- The outer side of a left-handed mecanum wheel, 203 mm across, on an indoor robot. It holds one end of each of eight rollers.
- Datum: the wheel's axis and middle plane.
- Hub: 110 mm across, its end face 33 mm out. Six M6 screws come through it on a 49 mm radius, at 45° steps except 90° and 270°; a 5 mm dowel stands at 90°.
- Rollers, the first at 0°: barrels 45 mm across and 105 mm long, their axles 79 mm from the wheel's axis and at 45° to it, the outer ends leaning toward rising angles. Each 12 mm axle needs a square face 55 mm from the roller's middle. Its end has an M6 thread in an 8 mm bore, 5 mm deep.
- Loads per axle: 2 kN across, 1.2 kN along.
- The wheel's own screws and a 70 mm cap go in through the middle.
- Room: 54 mm out from the middle plane.
- 300 a year.

Eight slanted axle seats in one disc decide the shape. I turn it from aluminium 6061-T6, which is light and quick to mill: 193 mm across, so it stays 5 mm inside the rolling circle, and 22.5 mm thick. A 3 mm recess centres it on the hub, and a 70 mm bore leaves the way to the wheel screws and seats the cap.

Each roller end gets a pocket with 45° flanks. One flank then stands exactly square to the axle, and a 90° cutter makes it with the disc lying flat. The pocket leaves 3.7 mm of plate outside it.

A hole through that flank takes a hollow 8 mm dowel, which carries the load across the axle, and a countersunk M6 screw, which holds the axle against the flank. The screw's sunk seat breaks out as a notch in the rim, open to a hexagon key, so a roller can be changed on its own.

Six blind M6 threads, 10 mm deep, take the hub's screws.

CAD program (CadQuery, mm):

```python
"""Left outer plate."""

import math
import cadquery as cq

WHEEL_R = 101.5
WHEEL_W = 105
ROLLERS = 8
ROLLER_R = 22.5
ROLLER_PITCH_R = WHEEL_R - ROLLER_R
ROLLER_GAP = 110
SHEAR_D = 8
PLATE_R, PLATE_IN, PLATE_FLOOR, DISH_R, DISH_DEPTH = 96.5, 30, 48.8, 57, 4
POCKET_FROM, POCKET_FLOOR_W, ROLLER_SCREW_SEAT, NOTCH_D = 70, 12, 62.3, 15.5
POCKET_OFFSET = ROLLER_GAP / math.sqrt(2) - PLATE_FLOOR - POCKET_FLOOR_W / 2
HUB_D = 110
HUB_HALF = 33
CAP_D = 70
TIE_R = 49
TIE_THREAD = 10
DOWEL_D = 5
DOWEL_ANGLE = 90
PITCH = {3: 0.5, 4: 0.7, 5: 0.8, 6: 1, 8: 1.25, 10: 1.5}


def circle(r, count, start=0):
    return [(r * math.cos(a), r * math.sin(a)) for a in (math.radians(start + 360 * k / count) for k in range(count))]


def holes(body, points, d, depth):
    """Holes up into the plate from its seat on the hub."""
    seat = cq.Workplane("XY", origin=(0, 0, HUB_HALF))
    return body.cut(seat.pushPoints(points).circle(d / 2).extrude(depth))


def tapped(body, points, d, depth):
    """Blind threads, drilled three pitches deeper."""
    body = holes(body, points, d, depth)
    return holes(body, points, round(d - PITCH[d] + 0.01, 1), depth + 3 * PITCH[d])


def section(points):
    """Half the section of a turned piece, from (radius, z)."""
    return cq.Workplane("XZ").polyline(points).close()


def around(shape):
    """One copy of a shape for each roller."""
    return cq.Workplane("XY").polarArray(0, 0, 360, ROLLERS).eachpoint(lambda place: shape.moved(place))


TIES = [spot for k, spot in enumerate(circle(TIE_R, ROLLERS)) if 360 * k / ROLLERS % 180 != DOWEL_ANGLE]  # between the pockets; this plate's dowel takes 90°, and at 270° the hub has the one for its other plate


def side_plate_section(bore):
    out, dish = WHEEL_W / 2, WHEEL_W / 2 - DISH_DEPTH
    return [(PLATE_R - 0.5, PLATE_IN), (PLATE_R, PLATE_IN + 0.5), (PLATE_R, out - 0.5), (PLATE_R - 0.5, out), (DISH_R, out), (DISH_R - 3, dish),
            (bore / 2 + 0.5, dish), (bore / 2, dish - 0.5), (bore / 2, HUB_HALF), (HUB_D / 2, HUB_HALF), (HUB_D / 2, PLATE_IN + 0.5), (HUB_D / 2 + 0.5, PLATE_IN)]


def side_plate(hand, bore):
    """A dished disc with a 45 degree pocket for each roller's end; the sunk seats of the roller screws notch its rim."""
    depth, reach = PLATE_FLOOR - PLATE_IN, 2 * PLATE_R
    end = cq.Solid.makeCone(
        POCKET_FLOOR_W / 2 + depth + 1, POCKET_FLOOR_W / 2, depth + 1,
        pnt=cq.Vector(POCKET_FROM, hand * POCKET_OFFSET, PLATE_IN - 1),
    )
    pocket = (
        cq.Workplane("YZ", origin=(POCKET_FROM, 0, 0))
        .polyline([(hand * POCKET_OFFSET + s * (POCKET_FLOOR_W / 2 + rise), PLATE_FLOOR - rise) for s, rise in ((1, 0), (-1, 0), (-1, depth + 1), (1, depth + 1))])
        .close()
        .extrude(reach - 2 * POCKET_FROM)
        .union(cq.Workplane(obj=end))
    )

    roller = cq.Location(cq.Plane(origin=(ROLLER_PITCH_R, 0, 0), xDir=(1, 0, 0), normal=(0, hand, 1)))
    seat = (
        section([(0, 25), (NOTCH_D / 2, 25), (NOTCH_D / 2, 0.6), (NOTCH_D / 2 - 1, 0), (SHEAR_D / 2, SHEAR_D / 2 + 1 - NOTCH_D / 2), (SHEAR_D / 2, -9), (0, -9)])
        .revolve(360, (0, 0, 0), (0, 1, 0))
        .val()
        .moved(roller * cq.Location((0, 0, ROLLER_SCREW_SEAT)))
    )

    plate = (
        section(side_plate_section(bore))
        .revolve(360, (0, 0, 0), (0, 1, 0))
        .cut(around(pocket.val()))
        .cut(around(seat))
    )
    return holes(plate, circle(TIE_R, 1, DOWEL_ANGLE), DOWEL_D, 8)


hand = 1

result = tapped(side_plate(hand, CAP_D), TIES, 6, TIE_THREAD)
```
